- Seven of these join the two long beams of a roll former's bed and keep them parallel; 280 a year.
- Datum: midway between the beams, at half their height; x across, y along the machine.
- The beams are I-sections. Their webs' inner faces lie at x = ±201, their flanges' inner faces at z = ±98.
- At the main drive, two 16 mm brackets stand on the other side of the left web, centred at y = ±32. They carry a bearing at x = -430.
- That bearing presses down with 12.1 kN x 167 / 225 = 9.0 kN, from the chain between it and the next bearing. This twists the left beam.
- Under two of the seven hangs a clamp for two hydraulic hoses, held by one M6 screw at x = -100, y = 0.
- One design should serve all seven places.

An open I-beam resists twisting poorly, so the bearing's moment has to cross the bed: 9.0 kN x 229 mm = 2.1 kN m. A box section of 80 x 120 x 5 mm stood on edge takes it with 35 MPa, and being closed it also stiffens the bed against twist.

The 80 mm width puts the box's sides in line with the two brackets behind the web, whose outer faces are 80 mm apart. The load then passes straight through, without denting the web between them. The 120 mm height leaves 38 mm above and below for welding inside the flanges.

It is S235 tube, sawn square to 402 mm, so that its length sets the distance between the webs.

Once both ends are welded the box is closed, and hot air would blow through the last of the seam. One hole in the underside lets it out. Tapped M6 and placed at x = -100, it then holds the hose clamp.

The part in FreeCAD (millimetres):

```python
"""Cross member."""

import FreeCAD as App
import Part
from FreeCAD import Vector

BED_W = 520
BEAM_W = 110
BEAM_WEB = 8
BEAM_X = (BED_W - BEAM_W) / 2
CROSS_W, CROSS_H, CROSS_WALL = 80, 120, 5
VENT_D = 6
HOSE_X = -100


def rounded_bar(width, height, radius):
    """A bar along x between the beam webs, with its long edges rounded."""
    half = BEAM_X - BEAM_WEB / 2
    bar = Part.makeBox(2 * half, width, height, Vector(-half, -width / 2, -height / 2))
    return bar.makeFillet(radius, [e for e in bar.Edges if e.BoundBox.XLength > half])


member = rounded_bar(CROSS_W, CROSS_H, 2 * CROSS_WALL)
member = member.cut(rounded_bar(CROSS_W - 2 * CROSS_WALL, CROSS_H - 2 * CROSS_WALL, CROSS_WALL))
vent = Part.makeCylinder(VENT_D / 2, CROSS_WALL, Vector(HOSE_X, 0, -CROSS_H / 2))
member = member.cut(vent)  # vent, tapped for a hose clamp

result = member
Part.show(result)
```
